The first gear of a joint drive sits on the motor's shaft. Six such drives go into one machine, so six pinions are needed a year.

Requirements:
- It drives a spur wheel of 54 teeth, module 0.8, 20° pressure angle, 8 mm wide, at 31.2 mm between centres.
- The wheel's faces and the pinion's are to be level.
- The motor shaft is 8 mm in diameter with a key 2 mm wide that stands 0.8 mm above it.
- Retaining compound keeps the pinion from walking along the shaft, which is 0.03 mm under the bore for it.
- The motor turns at 3,000 rpm with 0.48 N m. Short peaks reach 1.0 N m, in both directions.
- The joint is positioned by a sensor at its output, so play should be small, but the gears must never bind.
- The gears run in grease in a closed housing that is rarely opened.

Centre distance and module leave no choice of teeth: 2 × 31.2 / 0.8 = 78, less 54, gives 24. The pitch diameter is 19.2 mm and the width 8 mm, like the wheel.

At the 1.0 N m peak the teeth carry 1.0 / 0.0096 = 104 N, about 50 MPa at their root. Strength is ample. Wear decides the material, since at 3,000 rpm this gear makes the most contacts and is seldom seen. Hence 16MnCr5, hobbed and case-hardened, with the bore ground afterwards to remove distortion.

The teeth are 0.06 mm thinner than nominal, so they don't bind.

The keyway is broached 1 mm into the 8 mm bore, under a tooth instead of a gap. 3.5 mm of metal remains between its corners and the root circle. Chamfers at both ends of the bore help it onto the shaft.

The part in CadQuery (millimetres):

```python
"""Motor pinion."""

import cadquery as cq
from math import acos, cos, degrees, pi, radians, sin, tan

KEY = {6: 2, 8: 2, 10: 3, 16: 5, 25: 4}  # width of the key by shaft diameter, DIN 6885 (but narrower for 25, a hollow shaft elsewhere in the machine)
MODULE = 0.8
PINION_TEETH = 24
GEAR_W = 8
BACKLASH = 0.06
MOTOR_SHAFT = 8


def polar(r, angle):
    return r * cos(radians(angle)), r * sin(radians(angle))


def gear_outline(teeth):
    """Involute teeth of 20 degrees, one of them on +X."""
    pitch_r, alpha = MODULE * teeth / 2, radians(20)
    base_r, root_r, tip_r = pitch_r * cos(alpha), pitch_r - 1.25 * MODULE, pitch_r + MODULE

    def flank(r, tooth, side):
        a = acos(min(base_r / r, 1))
        half = (pi * MODULE / 2 - BACKLASH) / (2 * pitch_r) + tan(alpha) - alpha - (tan(a) - a)
        return polar(r, 360 * tooth / teeth + side * degrees(half))

    outline = cq.Workplane("XY").moveTo(*flank(root_r, 0, -1))
    for k in range(teeth):
        rising, falling = ([flank(r, k, side) for r in (root_r, pitch_r, tip_r)] for side in (-1, 1))
        if k > 0:
            outline = outline.lineTo(*rising[0])
        outline = (
            outline.threePointArc(rising[1], rising[2])
            .lineTo(*falling[2])
            .threePointArc(falling[1], falling[0])
        )
    return outline.close()


def keyway(shaft, z0, z1):
    w = KEY[shaft]
    return (
        cq.Workplane("XY", origin=(0, 0, z0))
        .box(shaft / 2 + w / 2, w, z1 - z0, centered=(False, True, False))
    )


teeth = PINION_TEETH
bore = MOTOR_SHAFT

bore_cutter = (
    cq.Workplane("XZ")
    .polyline([
        (0, 0),
        (bore / 2 + 0.6, 0),
        (bore / 2, 0.6),
        (bore / 2, GEAR_W - 0.6),
        (bore / 2 + 0.6, GEAR_W),
        (0, GEAR_W),
    ])
    .close()
    .revolve(360, (0, 0, 0), (0, 1, 0))
)

gear = (
    gear_outline(teeth)
    .extrude(GEAR_W)
    .cut(bore_cutter)
    .cut(keyway(bore, 0, GEAR_W))
)

result = gear
```
